The front of a welding power source needs a cover that guides cooling air and holds sockets and controls. Origin: floor level, middle of the steel front panel; x across, z up; depth counts forward, in mm.

- Case: 372 wide at the lid, 370 at the side panels below z 535, top at z 580. Pilot holes for 4.2 screws at x ±165, z 45 and 338.
- Air slots in the panel: 46 x 10, six columns 52 apart, fourteen rows 17 apart from z 44. Don't throttle them.
- Feeder socket: (-110, 312), body 28, four 2.9 screws on a 33 square, stands out 24.
- Welding socket: (105, 312), M30 thread, 3.5 locating pin 19.5 beside it.
- Control panel: 290 x 168 x 2, centre at z 470, depth 32, leaning back 6°. Both lower corners have round notches of radius 11.5. Wiring passes behind it. Its knob, 42 above centre, stands out 22.
- Protect knob and sockets from knocks.
- Live parts behind: flame-retardant.
- 1,500 a year.

Grille, recesses and screw posts in one piece call for injection moulding; sheet metal would take many parts. At 1,500 a year the mould pays, provided it stays simple, so every opening is drawn in one direction, without slides, and most walls along it lean 3 in 100. ABS V0 gives the flame rating. Walls are 3 mm, with most inside corners rounded at 1.5.

The 84 grille openings measure about 49 x 14, larger than the panel's slots, so the slots still set the air flow. A raised land for the badge covers about two fifths of four of them, in the middle of the top two rows. These four are left slightly smaller than their slots, but the air can spread in the 28 mm behind the grille, and all openings together still have about 1.5 times the slots' area. The bars between them are 2 to 3 mm wide.

Around the control panel the front swells to a frame, 76 mm deep at its lower edge. It stands about 10 mm in front of the knob, and its overhang shelters the sockets below. These sit in a recess, 24 mm in front of the steel panel.

The control panel lies in its own recess with 1 mm all round, but 0.5 mm at the two bosses that its notches fit round, over a window for keys and wiring. Four hollow posts carry the screws back to the steel, with their heads sunk out of sight.

CAD program (FreeCAD, mm):

```python
"""Bezel. The origin is the brief's; y runs to the back, so a depth of 24 is y = -24."""

import math
import FreeCAD as App
import Part
from FreeCAD import Vector

X, Y, Z = Vector(1, 0, 0), Vector(0, 1, 0), Vector(0, 0, 1)


def level(z):
    return App.Placement(Vector(0, 0, z), App.Rotation())


def side(y):
    """Sketch plane with x and z as its coordinates."""
    return App.Placement(Vector(0, y, 0), App.Rotation(X, 90))


def corners(u0, u1, v0, v1):
    return [(u0, v0), (u1, v0), (u1, v1), (u0, v1)]


def outline(plane, points, radius=0, inset=0):
    """A polygon, given anticlockwise, drawn in by inset and with round corners."""
    points, drawn = [Vector(u, v, 0) for u, v in points], []
    for before, here, after in zip(points[-1:] + points[:-1], points, points[1:] + points[:1]):
        a, b = Z.cross(here - before).normalize(), Z.cross(after - here).normalize()
        centre = here + (a + b) * ((inset + radius) / (1 + a.dot(b)))
        drawn.append([plane.multVec(centre - v * radius) for v in (a, (a + b).normalize(), b)])
    if not radius:
        return Part.makePolygon([corner[0] for corner in drawn + drawn[:1]])
    edges = []
    for (start, middle, end), following in zip(drawn, drawn[1:] + drawn[:1]):
        edges.append(Part.Arc(start, middle, end).toShape())
        edges.append(Part.LineSegment(end, following[0]).toShape())
    return Part.Wire(edges)


def halfway(edge):
    return edge.valueAt((edge.FirstParameter + edge.LastParameter) / 2)


def along_x(edge):
    run = edge.Vertexes[-1].Point - edge.Vertexes[0].Point
    return abs(run.x) > 0.99999 * edge.Length


def creases(part, least=20):
    """The edges at which two faces meet at more than this angle."""
    found = []
    for edge in part.Edges:
        faces = part.ancestorsOfType(edge, Part.Face)
        if len(faces) == 2:
            a, b = [face.normalAt(*face.Surface.parameter(halfway(edge))) for face in faces]
            if abs(a.dot(b)) < math.cos(math.radians(least)):
                found.append(edge)
    return found


def cut_and_round(part, wall, radius):
    """Cuts a wall out of a part and rounds the edges where their surfaces cross."""
    cut, crossing = part.cut(wall), []
    for edge in cut.Edges:
        point = Part.Vertex(halfway(edge))
        if all(shape.Shells[0].distToShape(point)[0] < 0.01 for shape in (wall, part)):
            crossing.append(edge)
    return cut.makeFillet(radius, crossing)


CASE_HALF = 185
CASE_UNDER = 25
SIGNAL_AT = (-110, 312)
WELD_AT = (105, 312)
GRILLE_COLUMNS, GRILLE_ROWS, GRILLE_OPENING, GRILLE_DEEP = [52 * (k - 2.5) for k in range(6)], [44 + 17 * k for k in range(14)], (49.4, 14), 8
SOCKET_PIN = (19.5, 3.5)
PILOT = 2.3

SHELL = 3
INSIDE_ROUND = SHELL / 2  # where the walls of a moulding meet
BEZEL_SCREWS = [(x, z) for x in (-165, 165) for z in (45, 338)]
SOCKET_THREAD = 30
SOCKET_PIN_HOLE = ((WELD_AT[0] + SOCKET_PIN[0], WELD_AT[1]), SOCKET_PIN[1] + 0.5)
BEZEL_HALF, BEZEL_UNDER, BEZEL_CREASE, BEZEL_TOP, BEZEL_CORNER, DRAFT = 188, 16, 348, 583, 16, 0.03
BEZEL_SIDE = [(0, 36), (BEZEL_CREASE, 36), (368, 76), (420, 74), (490, 66), (550, 54), (600, 38)]  # height, depth
BEZEL_SILL, SILL_DEEP = corners(-170, 170, 4, 26), 38  # a bar under the grille
BEZEL_CHEEK = (CASE_UNDER + 1, 62, 12)  # laps each side panel's lower corner: from, to, depth
CONSOLE_TILT = 6
CONSOLE_SIZE = (290, 168)
CONSOLE_GAP = 1
CORNER_BOSS, CORNER_BOSSES = (22, 5), [(s * CONSOLE_SIZE[0] / 2, -CONSOLE_SIZE[1] / 2) for s in (-1, 1)]  # the console's notched lower corners fit round them
CONSOLE_AT = App.Placement(Vector(0, -32, 470), App.Rotation(X, 90 - CONSOLE_TILT))
STRIP, STRIP_Y = corners(-152, 152, 283, 341), -24  # recess of the sockets
SIGNAL_BOSS = 8
SIGNAL_SCREWS = [(SIGNAL_AT[0] + u, SIGNAL_AT[1] + v) for u, v in corners(-16.5, 16.5, -16.5, 16.5)]


def drafted_box(points, radius, y0, y1, inset=0):
    """A prism along y that narrows from y0 to y1."""
    return Part.makeLoft([outline(side(y0), points, radius, inset), outline(side(y1), points, radius, inset + DRAFT * abs(y1 - y0))], True, True)


def bezel_body(inset):
    half, c = BEZEL_HALF - inset, BEZEL_CORNER - inset * 0.6
    plans = [(z + inset * (1 if z == 368 else 0.6 if z == BEZEL_CREASE else 0), d - inset) for z, d in BEZEL_SIDE]
    body = Part.makeLoft([outline(level(z), [(-half - 4, 1), (-half - 4, c + 4 - d), (c - half, -d), (half - c, -d), (half + 4, c + 4 - d), (half + 4, 1)]) for z, d in plans], True, True)
    return body.common(drafted_box(corners(-BEZEL_HALF, BEZEL_HALF, BEZEL_UNDER, BEZEL_TOP), 10 - inset, 0, -80, inset))


def bezel_skin():
    skin = bezel_body(0)
    skin = skin.makeFillet(INSIDE_ROUND, [e for e in skin.Edges if along_x(e) and abs(e.CenterOfMass.z - BEZEL_CREASE) < 1])
    return skin.fuse(drafted_box(BEZEL_SILL, 4, 0, -SILL_DEEP)).removeSplitter()


def bezel_pockets(grown):
    w, h = [v / 2 + CONSOLE_GAP + grown for v in CONSOLE_SIZE]
    near = CONSOLE_AT * level(-grown)
    mouth = corners(-w - 16, w + 16, CONSOLE_AT.Base.z - h - 8, CONSOLE_AT.Base.z + h + 12)
    recess = Part.makeLoft([outline(near, corners(-w, w, -h, h), 5 + grown), outline(side(-84), mouth, 8 + grown)], True, True)
    floor = max(recess.Faces, key=lambda f: f.CenterOfMass.y)
    recess = recess.makeFillet(CONSOLE_GAP + grown, floor.Edges)
    d, high = CORNER_BOSS[0] - 2 * grown, CORNER_BOSS[1]
    for u, v in CORNER_BOSSES:
        recess = recess.cut(Part.makeCone(d / 2, d / 2 - 1, high, near.multVec(Vector(u, v, 0)), near.Rotation.multVec(Z)))
    strip = drafted_box(STRIP, 5 + grown, -40, STRIP_Y + grown, -grown)
    floor = max(strip.Faces, key=lambda f: f.CenterOfMass.y)
    strip = strip.makeFillet(INSIDE_ROUND + grown, floor.Edges)
    return [recess, strip]


def bezel_room(slats):
    sill = drafted_box(BEZEL_SILL, INSIDE_ROUND + 0.5, 0, SHELL - SILL_DEEP, SHELL)
    sill = sill.makeFillet(INSIDE_ROUND, min(sill.Faces, key=lambda f: f.CenterOfMass.y).Edges)
    room = bezel_body(SHELL)
    room = room.makeFillet(20, [e for e in room.Edges if along_x(e) and BEZEL_SIDE[3][0] - 1 < e.CenterOfMass.z < BEZEL_SIDE[5][0] + 1])  # the bends beside the console
    room = room.makeFillet(INSIDE_ROUND, [e for e in creases(room) if -100 < e.CenterOfMass.y < -1])
    for wall in (slats, *bezel_pockets(SHELL)):
        room = cut_and_round(room, wall, INSIDE_ROUND)
    return room.fuse(sill).removeSplitter()


(w, h), front = [v / 2 for v in GRILLE_OPENING], -BEZEL_SIDE[0][1]
openings = [(x, z) for x in GRILLE_COLUMNS for z in GRILLE_ROWS]
slats = drafted_box(corners(GRILLE_COLUMNS[0] - w - 3, GRILLE_COLUMNS[-1] + w + 3, GRILLE_ROWS[0] - h - 3, GRILLE_ROWS[-1] + h + 3), SHELL, front, front + GRILLE_DEEP)
opening, vent = drafted_box(corners(-w, w, -h, h), 0, front + GRILLE_DEEP, front, -0.3), drafted_box(corners(-3, 3, -4.5, 4.5), 0, -16, front, -0.3)
bezel = bezel_skin()
for cutter in [bezel_room(slats), *bezel_pockets(0)]:
    bezel = bezel.cut(cutter)

bosses = [Part.makeCone(13 / 2, 14.2 / 2, -front - 2, Vector(x, 0, z), -Y) for x, z in BEZEL_SCREWS]
bosses += [Part.makeCone(7 / 2, 6.6 / 2, SIGNAL_BOSS - 1, Vector(x, STRIP_Y + 1, z), Y) for x, z in SIGNAL_SCREWS]
bezel = bezel.fuse(bosses)

bezel = bezel.cut([opening.translated(Vector(x, 0, z)) for x, z in openings])
bezel = bezel.cut([vent.translated(Vector(s * 178, 0, z)) for s in (-1, 1) for z in GRILLE_ROWS[1:]])

for s in (-1, 1):
    bezel = bezel.fuse(drafted_box(corners(*sorted((s * (CASE_HALF + 0.3), s * BEZEL_HALF)), *BEZEL_CHEEK[:2]), 0, 0, BEZEL_CHEEK[2]))
bezel = bezel.fuse(drafted_box(corners(-24, 24, 243, 270), 2, front + 1.5, front - 1.5)).removeSplitter()  # land for the badge
bezel = bezel.cut(drafted_box(corners(-138, 138, 395, 545), 5, -10, -50))  # window behind the console

for x, z in BEZEL_SCREWS:
    bezel = bezel.cut(Part.makeCylinder(4.8 / 2, SHELL, Vector(x, 0, z), -Y))
    bezel = bezel.cut(Part.makeCone(8.8 / 2, 10 / 2, 40 - SHELL, Vector(x, -SHELL, z), -Y))
holes = [Part.makeCylinder(PILOT / 2, SIGNAL_BOSS, Vector(x, STRIP_Y, z), Y) for x, z in SIGNAL_SCREWS]
for (x, z), d in ((SIGNAL_AT, 28.4), (WELD_AT, SOCKET_THREAD + 0.4), SOCKET_PIN_HOLE):
    holes.append(Part.makeCylinder(d / 2, SHELL, Vector(x, STRIP_Y, z), Y))
bezel = bezel.cut(holes)

result = bezel
Part.show(result)
```
